Where a prosthetic thumb leaves the palm there is a large opening, and this part has to close it while the thumb moves. The opening in the curved palm cover runs from 6 to 60.5 mm ahead of the wrist face and at mid-length about 103 degrees round the hand, which is 48 mm across it, with a plain land of some 3.5 mm outside its edge. The thumb's body is about 23.6 x 20.5 mm where the part meets it, 33 mm from the thumb's pivot, between two low ridges 2.6 mm apart. The thumb lifts through 60 degrees and swings through 68. The part must not pull noticeably on either movement, and it sees sweat, sun and fingertips pressing on it. Clinics will replace it now and then; production is 200 a year.

A plain sleeve would have to stretch over both movements and fight the thumb, so I make a bellows whose folds open instead. It has five folds in a wall of 0.9 mm. They are 4.8 mm deep on the web and flanks, which lengthen most as the thumb lifts and swings, and get shallower, down to 2 mm, at the rear.

The foot follows the palm's skin and spreads 4 mm at front and rear, and 3 mm of that lies on the land outside the opening, where it is bonded. On the index finger's side it narrows to about 2.4 mm, with only 1.8 mm on the land. The other end is a round bead, 2.6 mm thick, that sits between the thumb's ridges. Its inside is 0.6 mm under size all round, a stretch of about 5%, so it grips without glue and comes off for service.

Chloroprene stands sun and sweat. It is pressed between two halves over a core and blown off with air. Whether the folds cover the fully lifted and swung thumb without strain is to be tested.

The model, in FreeCAD:

```python
"""Thumb gaiter."""

import math
import FreeCAD as App
import Part
from FreeCAD import Vector


def Row(x, y0, y1, z0, z1, mid=0, top=2, bottom=2, cup=0):  # top, bottom: 2 is round, 5 nearly square
    return (x, y0, y1, z0, z1, mid, top, bottom, cup)


THUMB_POSE = 26
OPPOSED = 4
PALM = [
    Row(0.2, -25, 25, -25, 25),
    Row(5, -30, 30.5, -27, 26, 0, 2.3, 2.4),
    Row(13, -35.6, 33, -28, 26.5, 0, 2.6, 2.8),
    Row(25, -38.4, 35, -27, 26.5, 0.5, 2.8, 3),
    Row(45, -39, 36.8, -17, 26, 1, 2.9, 2.9, 4.5),
    Row(65, -40, 38, -14.3, 25, 1, 2.9, 4.5, 7),
    Row(90, -40, 38.5, -14.3, 23.5, 1, 2.9, 5, 5),
]
SWING_AXIS = (-11, -17.5)
THUMB_PIVOT = (21, 5)  # along and out from the swing axis
THUMB = [
    Row(-6, -11.5, 11.5, -7, 12.8, 2, 3.4, 3.4),
    Row(14, -11.5, 11.5, -6.5, 13, 3, 3.6, 2.8),
    Row(33, -11.8, 11.8, -6.5, 14, 4, 3, 2.6),
    Row(58, -11.5, 11.5, -6.2, 14.8, 4.5, 3.2, 2.9),
    Row(74, -11.3, 11.3, -5.5, 15, 7, 3.4, 3.4),
]
GAITER_WALL, GAITER_FOLDS, GAITER_BELLY, FOLD_R = 0.9, 5, 7.5, 0.7
FOLD_DEPTH = (4.8, 2)  # on web and flanks, which lengthen as the thumb opens and swings; at the rear
GAITER_X, GAITER_ROUND, GAITER_FOOT = (7, 59.5), (201, 285), 4  # its root: along the palm, and round it in the degrees that evened takes
BEAD_R = 1.3
BEAD_GRIP = 0.6


def polar(radius, angle, centre=(0, 0)):
    return (centre[0] + radius * math.cos(math.radians(angle)), centre[1] + radius * math.sin(math.radians(angle)))


def bearing(start, end):
    return math.degrees(math.atan2(end[1] - start[1], end[0] - start[0]))


def rim_point(row, angle):
    x, y0, y1, z0, z1, mid, top, bottom, cup = row
    across, up = polar(1, angle)
    power, high = (top, z1 - mid) if up >= 0 else (bottom, z0 - mid)
    across, rise = math.copysign(abs(across) ** (2 / power), across), round(abs(up), 9) ** (2 / power)
    hollow = cup * (1 - across**2) ** 2 * (up < 0)
    return Vector(x, (y0 + y1 + (y1 - y0) * across) / 2, mid + high * rise + hollow)


def evened(row, angle):
    """The angle at which rim_point lies in that direction from the row's middle, were the row as high as it is wide, so that points don't crowd at its corners."""
    top, bottom = row[6:8]
    power = top if angle % 360 < 180 else bottom
    return bearing((0, 0), [math.copysign(abs(v) ** (power / 2), v) for v in polar(1, angle)])


def smooth(table, steps, count):
    """Lines at even steps on curves that pass through the table's lines and never overshoot them."""
    rates = [[(v - u) / h for u, v in zip(a, b)] for a, b, h in zip(table, table[1:], steps)]
    slopes = [rates[0], *([2 * p * q / (p + q) if p * q > 0 else 0 for p, q in zip(a, b)] for a, b in zip(rates, rates[1:])), rates[-1]]
    lines = []
    for i in range(count):
        s, k = i * sum(steps) / (count - 1), 0
        while k < len(steps) - 1 and s > steps[k]:
            s, k = s - steps[k], k + 1
        t, h = s / steps[k], steps[k]
        weights = ((1 + 2 * t) * (1 - t) ** 2, t * t * (3 - 2 * t), t * (1 - t) ** 2 * h, t * t * (t - 1) * h)
        lines.append([sum(w * v for w, v in zip(weights, column)) for column in zip(table[k], table[k + 1], slopes[k], slopes[k + 1])])
    return lines


def inset(rows, wall):
    """The rows of the room inside a wall."""
    out = []
    for k, row in enumerate(rows):
        a, b = rows[max(k - 1, 0)], rows[min(k + 1, len(rows) - 1)]
        sides = [row[i] + wall * math.hypot(1, (b[i] - a[i]) / (b[0] - a[0])) * (1 if i % 2 else -1) for i in range(1, 5)]
        out.append(Row(row[0], *sides, *row[5:]))
    return out


def laid(rows, count):
    """Even rows of a body."""
    steps = [math.hypot(b[0] - a[0], max(abs(v - u) for u, v in zip(a[1:5], b[1:5]))) for a, b in zip(rows, rows[1:])]
    return [Row(*line) for line in smooth(rows, steps, count)]


def row_after(rows, x):
    return sum(row[0] <= x for row in rows)


def on_skin(rows, x, angle):
    """A place on a body of close rows, and the direction out of the surface there."""
    k = row_after(rows, x)
    a, b = rim_point(rows[k - 1], angle), rim_point(rows[k], angle)
    round_it = rim_point(rows[k], angle + 1) - rim_point(rows[k], angle - 1)
    return a + (b - a) * ((x - a.x) / (b.x - a.x)), round_it.cross(b - a).normalize()


def hoop(points):
    curve = Part.BSplineCurve()
    curve.interpolate(Points=list(points), PeriodicFlag=True, Parameters=[float(i) for i in range(len(points) + 1)])
    return curve


def banded(section, step=12):
    """The solid that a closed section sweeps in a turn. section(angle) gives bands of points, end to end."""
    bands = [[hoop(points) for points in zip(*band)] for band in zip(*[section(angle) for angle in range(0, 360, step)])]
    faces = []
    for band in bands:
        if len(band) > 2:
            wires = [Part.Wire([curve.toShape()]) for curve in band]
            faces += Part.makeLoft(wires, False, False, False, 8).Faces
        else:
            faces.append(band[0].makeRuledSurface(band[1]).toShape())
    skin = Part.makeCompound(faces)
    skin.sewShape(1e-5)
    return Part.makeSolid(skin.Shells[0])


def hinged(point, angle):
    return App.Placement(Vector(point[0], 0, point[1]), App.Rotation(Vector(0, 1, 0), angle))


SWUNG = App.Placement(Vector(0, *SWING_AXIS), App.Rotation(Vector(1, 0, 0), 180 - OPPOSED))
PALM_ROWS = laid(PALM, count=150)


def gaiter_root(angle, margin=0):
    """A place on the palm, so far outside the gaiter's root, or rather less on the index finger's side, and the direction out of the skin. The angle runs round the thumb, 90 at its back."""
    (rear, front), (outer, inner), more = GAITER_X, GAITER_ROUND, 1.7 * margin
    root = Row(0, inner + more, outer - more, front + margin, rear - margin, (rear + front) / 2, 3.8, 2.8)
    _, turn, x = rim_point(root, evened(root, angle))
    return on_skin(PALM_ROWS, x, evened(PALM_ROWS[row_after(PALM_ROWS, x)], turn))


def gaiter_line(angle):
    """The line that the folds wave about, from the palm to the middle of the collar."""
    origin, normal = gaiter_root(angle)
    start = origin + normal * (GAITER_WALL / 2)
    end = (SWUNG * hinged(THUMB_PIVOT, -THUMB_POSE)).multVec(rim_point(inset(THUMB, BEAD_GRIP - BEAD_R)[2], evened(THUMB[2], angle)))
    out = (gaiter_root(angle + 20)[0] - gaiter_root(angle - 20)[0]).cross(end - start).normalize()
    belly = GAITER_BELLY * ((1 + math.sin(math.radians(angle))) / 2) ** 1.3
    line = Part.BSplineCurve()
    line.interpolate([start, (start + end) * 0.5 + out * belly, end])
    return line


def along_line(line, s):
    """The point and the direction at a fraction of a line's length."""
    u = line.parameterAtDistance(s * line.length(), line.FirstParameter)
    return line.value(u), line.tangent(u)[0]


def gaiter_section(angle):
    """Its outside from the foot to the collar, and its inside from there back: round crests with straight flanks between."""
    line, before, after = (gaiter_line(angle + turn) for turn in (0, -5, 5))
    length = line.length()
    depth = FOLD_DEPTH[0] + (FOLD_DEPTH[1] - FOLD_DEPTH[0]) * max(0, math.sin(math.radians(angle + 20))) ** 2
    pitch = (1 - (BEAD_R + 1.2) / length) / (2 * GAITER_FOLDS)
    walls = {1: [], -1: []}
    for k in range(-1, 2 * GAITER_FOLDS + 1):
        s, crest = min(max(k + 0.5, 0), 2 * GAITER_FOLDS) * pitch, 1 if k % 2 else -1
        point, tangent = along_line(line, s)
        round_it = (along_line(after, s)[0] - along_line(before, s)[0]).normalize()
        out = round_it.cross(tangent).normalize()
        along = out.cross(round_it)
        step = pitch * length * along.dot(tangent)
        radius = max(0.4 * step, FOLD_R)
        slope = math.degrees(math.atan2(depth - 2 * radius, step) + math.asin(2 * radius / math.hypot(depth - 2 * radius, step)))
        normals = [out * up + along * (crest * on) for up, on in (polar(1, slope * f) for f in (-1, -0.5, 0, 0.5, 1))]
        for way, bands in walls.items():
            if 0 <= k < 2 * GAITER_FOLDS:
                centre = point + out * (crest * (depth / 2 - radius))
                bands.append([centre + normal * (crest * radius + way * GAITER_WALL / 2) for normal in normals])
            else:  # mitred to the foot and the neck
                flank, other = (normals[-1], gaiter_root(angle)[1]) if k < 0 else (normals[0], out)
                bands.append([point + (flank + other) * (way * GAITER_WALL / 2 / (1 + flank.dot(other)))])
    feet = [gaiter_root(angle, GAITER_FOOT * f) for f in (1, 0.5)]
    sole, instep = ([origin + normal * z for origin, normal in feet] for z in (0, GAITER_WALL))
    tip = along_line(line, 1)[0]
    bead = [tip - along * back + out * up for back, up in (polar(BEAD_R, turn) for turn in range(20, 341, 40))]
    outer, inner = ([band for a, b in zip(bands, bands[1:]) for band in ([a[-1], b[0]], b)][:-1] for bands in (walls[1], [band[::-1] for band in walls[-1][::-1]]))
    outside = [[sole[0], instep[0]], [*instep, outer[0][0]], *outer, [outer[-1][-1], bead[0]], bead[:5]]
    return outside + [bead[4:], [bead[-1], inner[0][0]], *inner, [inner[-1][-1], *sole[::-1]]]


gaiter = banded(gaiter_section)

result = gaiter
Part.show(result)
```
